Under the mains boards of a rack power unit, soldered lead ends point down at an earthed steel floor, and something must keep the two apart. With the datum at the middle of the floor, the relay board spans x = −125 to 209 from y = −36 forward, 3.8 mm above the steel, with mains wires soldered in at y = −30.5 to −12. The supply board covers x = −197.5 to −142.5, y = −33.5 to 1.5. Posts of 4.2 mm pass up at x = 186.5, 114.5, 6.5 and −101.5 on y = −9, and at x = −194 and −146 on y = −30 and −2. An earth washer at (170, −44), 8.5 mm across, must sit on bare steel. Indoor use at up to 45 °C, 20,000 a year.

Air alone is not enough here: a lead end longer than 1.8 mm leaves less than 2 mm to the floor. A solid film takes away the doubt and costs little height. I choose 0.5 mm flame-retardant polycarbonate, which leaves 3.3 mm under the relay board.

One sheet, 415 x 52 mm, covers both boards' mains areas. It runs from x = −205 to 210, past both boards' ends, and from y = −39 to 13. The rear edge passes 3 mm beyond the relay board yet stays 0.75 mm clear of the earth washer.

Eight 5 mm holes drop over the posts with 0.4 mm of play all round, so the posts also place the sheet while it is stuck down. It is flat, so a steel-rule die cuts it. Corners are rounded to 2 mm.

The model, in FreeCAD:

```python
"""Liner."""

import FreeCAD as App
import Part
from FreeCAD import Vector

OUTLET_PITCH = 36
OUTLET_U = [-168.5 + OUTLET_PITCH * k for k in range(8)]
RELAY_POSTS = [(-OUTLET_U[0] - OUTLET_PITCH * (k - 0.5), y) for y, gaps in ((-9, (0, 2, 5, 8)), (38, (0, 2, 5, 7))) for k in gaps]  # between the outlets, where a driver reaches them
SUPPLY_AT = (-170, -16)
SUPPLY_POSTS = [(SUPPLY_AT[0] + x, SUPPLY_AT[1] + y) for x in (-24, 24) for y in (-14, 14)]
LINER_AT, LINER, LINER_T, LINER_HOLE = (2.5, -13), (415, 52, 2), 0.5, 5
LINER_HOLES = [(x, y) for x, y in RELAY_POSTS + SUPPLY_POSTS if y < 0]

length, width, corner = LINER
holes = [Part.makeCylinder(LINER_HOLE / 2, LINER_T, Vector(x, y, 0)) for x, y in LINER_HOLES]

liner = Part.makeBox(length, width, LINER_T, Vector(LINER_AT[0] - length / 2, LINER_AT[1] - width / 2, 0))
upright = [e for e in liner.Edges if abs(e.tangentAt(e.FirstParameter).z) > 0.9]
liner = liner.makeFillet(corner, upright)
liner = liner.cut(holes)

result = liner
Part.show(result)
```
